A 3D printer's bed hangs from a crossbar whose two ends ride up and down on uprights. Each end needs a carriage; one design must serve both.

Datum: middle of the crossbar's end face; x outward, y rearward, z up, in mm.

- Crossbar: 20 (y) x 60 (z), with M5 nut slots at z -20, 0 and 20 on its sides and at y 0 above and below.
- Upright: its near face is at x 7.5.
- Wheels: four M5 axles along x at y ±16, z ±42, with spacers seating at x 6. The rear pair turn on eccentric bosses 7.1 across, centred 0.8 nearer z 0.
- Load: up to 4.6 N m tipping the bed forward; screws elsewhere carry the weight.
- Top of travel: the upper edge must stop at z 50 and press a switch lever at x 0 to 16, y -14 to -18.
- Surroundings: a 100 °C plate, almost 90 mm away at the nearest.
- Two a year.

The tipping moment reaches the wheels as 4.6 N m / 84 mm = 55 N, and the crossbar passes it on by twisting in its socket. So the socket is 25 deep with 4.8 mm walls on all four sides, and eight M5 screws clamp it: three on each side, one above, one below. It has 0.4 of play and a 45° mouth, so the bar goes in easily.

The wheel plate is 6 thick, which leaves 1.5 to the upright. It is 46 x 100: the height puts its edge at z 50 for the stop, and the width reaches past the switch lever. Four 3 mm ribs run from the socket to the plate's upper and lower ends, where the wheels push.

Front axle holes are 5.2 and locate the carriage. The rear ones are 7.3 for the eccentric bosses.

At almost 90 mm from the heat, PLA should stay stiff. Each is printed on its wheel plate with the socket up.

CAD program (build123d, mm):

```python
"""Z carriage. Origin at the middle of the crossbar's end, x outward."""

import math
from build123d import *

EX = Vector(1, 0, 0)
EY = Vector(0, 1, 0)
EZ = Vector(0, 0, 1)
SIDES = (-1, 1)
ADD, CUT = Mode.ADD, Mode.SUBTRACT
CELL = 20
HALF = CELL / 2
WALL = 5
LEAD_IN = 0.8
SOCKET_PLAY = 0.4
M5_HOLE = 5.5
AXLE_HOLE = 5.2
WHEEL_OFF = 6
CAM_THROW = 0.8
CAM_HOLE = 7.3
OVER_NARROW = HALF + WHEEL_OFF
CARRIAGE_T = 6
Z_PLATE_W = 46
Z_PLATE_H = 100
Z_WHEEL_PITCH = 84
Z_SOCKET_L = 25
Z_SOCKET_SCREW = 17
Z_WHEELS = [(u * OVER_NARROW, v * Z_WHEEL_PITCH / 2) for u in SIDES for v in SIDES]


def facing(at, way=EZ, along=None):
    """The place whose z points along way, and whose x along along."""
    return Location(Plane(origin=at, x_dir=along, z_dir=way))


def span(size, middle=0):
    return middle - size / 2, middle + size / 2


def block(x, y, z, mode=ADD):
    """A box between two values of each of x, y and z."""
    with Locations((sum(x) / 2, sum(y) / 2, sum(z) / 2)):
        Box(*(abs(b - a) for a, b in (x, y, z)), mode=mode)


def across(axis, at):
    """The sketch plane square to an axis: (y, z) for X, (x, z) for Y, (x, y) for Z."""
    return {"X": Plane.YZ.offset(at), "Y": Plane.XZ.offset(-at), "Z": Plane.XY.offset(at)}[axis]


def prism(axis, ends, corners, radius=0, mode=ADD):
    """A polygon, its corners rounded, extruded along an axis between two values."""
    with BuildSketch(across(axis, min(ends))) as outline:
        Polygon(*corners, align=None)
        if radius:
            fillet(outline.vertices(), radius)
    extrude(outline.sketch, abs(ends[1] - ends[0]), dir={"X": EX, "Y": EY, "Z": EZ}[axis], mode=mode)


def rectangle(u, v):
    return [(u[0], v[0]), (u[1], v[0]), (u[1], v[1]), (u[0], v[1])]


def bosses(points, way, d, length, mode=ADD):
    with Locations(*[facing(p, way) for p in points]):
        Cylinder(d / 2, length, align=(Align.CENTER, Align.CENTER, Align.MIN), mode=mode)


def holes(points, way, d, depth):
    bosses(points, way, d, depth, CUT)


def cam_side(axle, set_side):
    """The way from an axle to the middle of its eccentrics, along the rail and into the plate; None unless it lies on set_side of the plate's middle."""
    axle = Vector(axle)
    if axle.dot(set_side) > 0:
        return EX * math.copysign(1, -axle.X) if set_side.Z else EZ * math.copysign(1, -axle.Z)


def axle_holes(points, way, depth, set_side):
    """Holes for wheel axles; those on set_side of the plate's middle take the boss of an eccentric."""
    holes([p for p in points if not cam_side(p, set_side)], way, AXLE_HOLE, depth)
    holes([Vector(p) + cam_side(p, set_side) * CAM_THROW for p in points if cam_side(p, set_side)], way, CAM_HOLE, depth)


def lead_in(mouth, way, size, along=EX):
    """A 45 degree chamfer on a bore (size: its diameter) or pocket (its sides) that runs along way."""
    with BuildSketch(Plane(origin=mouth, x_dir=along, z_dir=way)) as opening:
        if isinstance(size, tuple):
            Rectangle(size[0] + 2 * LEAD_IN, size[1] + 2 * LEAD_IN)
        else:
            Circle(size / 2 + LEAD_IN)
    extrude(opening.sketch, LEAD_IN, dir=way, taper=45, mode=CUT)


def z_plate():
    with BuildPart() as plate:
        prism("X", (0, CARRIAGE_T), rectangle(span(Z_PLATE_W), span(Z_PLATE_H)), 2.5)
        axle_holes([(0, y, z) for y, z in Z_WHEELS], EX, CARRIAGE_T, EY)
    return plate.part


y, z = HALF + WALL, 3 * HALF + WALL
with BuildPart() as carriage:
    add(z_plate())
    prism("X", (-Z_SOCKET_L, 0), rectangle((-y, y), (-z, z)), 2)
    for s in SIDES:
        for t in SIDES:
            prism("Y", (s * 7, s * HALF), [(0, t * z), (0, t * (Z_PLATE_H / 2 - 2)), (-Z_SOCKET_L + 3, t * z)])
        holes([(-Z_SOCKET_SCREW, s * y, k * CELL) for k in (-1, 0, 1)], EY * -s, M5_HOLE, WALL)
        holes([(-Z_SOCKET_SCREW, 0, s * z)], EZ * -s, M5_HOLE, WALL)
    block((-Z_SOCKET_L, 0), span(CELL + SOCKET_PLAY), span(3 * CELL + SOCKET_PLAY), CUT)
    lead_in((-Z_SOCKET_L, 0, 0), EX, (CELL + SOCKET_PLAY, 3 * CELL + SOCKET_PLAY), EY)

result = carriage.part
```
